A fixed guard surrounds the spinning blades of a robotic mower, and rides over humps with the cutter. Datum: the blades' underside on the spindle's axis, z up, all in mm.
- Blades sweep a radius of 140 while they point straight out; as they swing on their pivots, their corners reach 141.3. Their disc carries bosses up to z 10.7 at a radius of 115, and a hub 20 across up to z 26.
- It hangs under the motor's carrier at z 36, on four M4 screws on a 42 circle, and clamps a bellows flange there, outside radius 28.
- A shaft seal, 10 × 22 × 7, sits below z 36.
- Safety standard: reach at least z −3. Grass must enter from front and rear; a 12 mm finger must not.
- Chassis and casters leave a radius of 155.
- A hump lifts the 25 N cutter; at the end of its float, reckon with 115 N on one spot.
- 10,000 a year.

The guard is a bell moulded in PA6-GF30, stiff enough to keep its distance from the blades and tough against stones.

Its bore is 143 mm in radius, 3 mm outside the blades as they point straight out and 1.7 mm outside their corners as they swing, and its outside 151 mm, 4 mm inside the room given. The brim's underside lies at z 13.8, 3.1 mm above the disc's bosses. The wall reaches z −8, 5 mm more than the standard asks.

The sides are closed. In front and behind, 19 slots on a 14 mm pitch form a comb. They are 9.0 mm wide at the foot and 8.4 mm at the root, the draft of the core. The teeth slope up toward the outside at their feet and so act as runners on a hump. One tooth is 5 mm thick at the foot, and about 5.6 × 7.6 mm at its root. If 115 N pushes its foot backward, it bends with 115 × 21.8 / 53 = 47 MPa. Sideways, as when the mower turns against a stone, the same push gives 115 × 21.8 / 39 = 64 MPa. This direction sets the thickness: teeth of 3.4 mm at the foot, and so 4 mm at the root, would bend with 115 × 21.8 / 20 = 125 MPa, more than the tensile strength of moist PA6-GF30, about 110 MPa. Teeth thicker than the 3.2 mm brim may hold voids, but in their middle, where bending loads them least. Both directions are to be tested.

Eight ribs stiffen the bell from above. The eye holds the seal, and the flat top clamps the bellows.

CAD program (CadQuery, mm):

```python
"""Guard. The fixed bell round the blades: closed at the sides, with a comb in front and behind. The teeth end in runners, which lift the cutter over a hump.
Its eye holds the spindle's seal."""

import math
import cadquery as cq

DRAFT = 0.7
CUP_Z = 36
SPINDLE_PCD = 42
GUARD_R, GUARD_BORE_R, GUARD_T, GUARD_BRIM_Z, GUARD_FOOT_Z, GUARD_RIBS = 151, 143, 3.2, 17, -8, 8  # IEC 60335-2-107: the enclosure reaches 3 under the blades at least
COMB_PITCH, COMB_T, COMB_TEETH = 14, 5, 20  # the slots let grass in, and keep a 12 mm finger out; the teeth bear a push from the side


def lean(depth, degrees=1.0):
    return abs(depth) * math.tan(math.radians(degrees))


def prism(length, width, z0, z1, draft=1.0):
    """An oblong at z0 that leans inward toward z1 by its draft."""
    inset = lean(z1 - z0, draft)
    return (
        cq.Workplane("XY", origin=(0, 0, z0))
        .rect(length, width)
        .workplane(offset=z1 - z0)
        .rect(length - 2 * inset, width - 2 * inset)
        .loft(ruled=True)
    )


def revolved(profile):
    """A profile of (radius, z), turned about Z; a third number rounds that corner."""
    points = [p[:2] for p in profile]
    cut = cq.Sketch().polygon(points + points[:1])
    for x, z, radius in (p for p in profile if p[2:]):
        cut = cut.reset().vertices(cq.selectors.NearestToPointSelector((x, z, 0))).fillet(radius)
    return cq.Workplane("XZ").placeSketch(cut.reset()).revolve(360, (0, 0, 0), (0, 1, 0))


def spindle_holes():
    """Of the motor's six face holes, the four that take the guard's screws."""
    turns = [math.radians(t) for t in (30, 150, 210, 330)]
    return [(SPINDLE_PCD / 2 * math.cos(t), SPINDLE_PCD / 2 * math.sin(t)) for t in turns]


def guard_line():
    return [(48, CUP_Z), (64, GUARD_BRIM_Z + 2.5), (GUARD_BORE_R - 4, GUARD_BRIM_Z), (GUARD_R, GUARD_BRIM_Z)]


top, root, foot, bore, radius = guard_line(), GUARD_BRIM_Z - GUARD_T, GUARD_FOOT_Z, GUARD_BORE_R, GUARD_T / 2
under = [(r - shift, z - GUARD_T) for (r, z), shift in zip(top, (1.3, 1.3, 0, 0))][::-1]
bell = [(*top[0], radius + GUARD_T), (*top[1], radius), *top[2:]], [under[1], (*under[2], radius + GUARD_T), (*under[3], radius)]
comb = [(GUARD_R - 0.4, root), (GUARD_R - 0.8, foot + 6), (bore + 1.6, foot), (bore + 0.4, foot), (bore, root, radius)]
side = COMB_PITCH * (COMB_TEETH - 1) / 2 + COMB_T / 2

gap = (
    prism(2 * GUARD_R + 10, COMB_PITCH - COMB_T, foot - 1, root, DRAFT)
    .faces(">Z").edges("<Y or >Y").fillet(radius)
)
slots = (
    cq.Workplane("XY")
    .rarray(1, COMB_PITCH, 1, COMB_TEETH - 1)
    .eachpoint(lambda at: gap.val().moved(at))
)

# beside the comb, the ring thins to a wall
flanks = revolved(
    [(bore + 3.6, root, radius), (bore + 3.2, foot - 1), (GUARD_R + 5, foot - 1), (GUARD_R + 5, root)]
).cut(prism(2 * GUARD_R + 20, 2 * side, foot - 2, root + 1, -DRAFT))

rib = prism(GUARD_R - 50, 1.8, CUP_Z, GUARD_BRIM_Z - 1, -DRAFT)
ribs = revolved(
    [(r - 1, z - 1) for r, z in top] + [(GUARD_R - 3, GUARD_BRIM_Z + 2), (52, CUP_Z - 4.5)]
).intersect(
    cq.Workplane("XY")
    .polarArray((GUARD_R + 50) / 2, 22.5, 360, GUARD_RIBS)
    .eachpoint(lambda at: rib.val().moved(at))
)

screws = (
    cq.Workplane("XY", origin=(0, 0, CUP_Z))
    .pushPoints(spindle_holes())
    .circle(4.4 / 2)
    .extrude(-4)
)

guard = (
    revolved([(11, CUP_Z), *bell[0], under[0], *comb, *bell[1], (14.2, CUP_Z - GUARD_T, radius), (14, CUP_Z - 9), (6.5, CUP_Z - 9), (6.5, CUP_Z - 7), (11, CUP_Z - 7)])
    .cut(slots)
    .cut(flanks)
    .union(ribs)
    .cut(screws)
)

result = guard
```
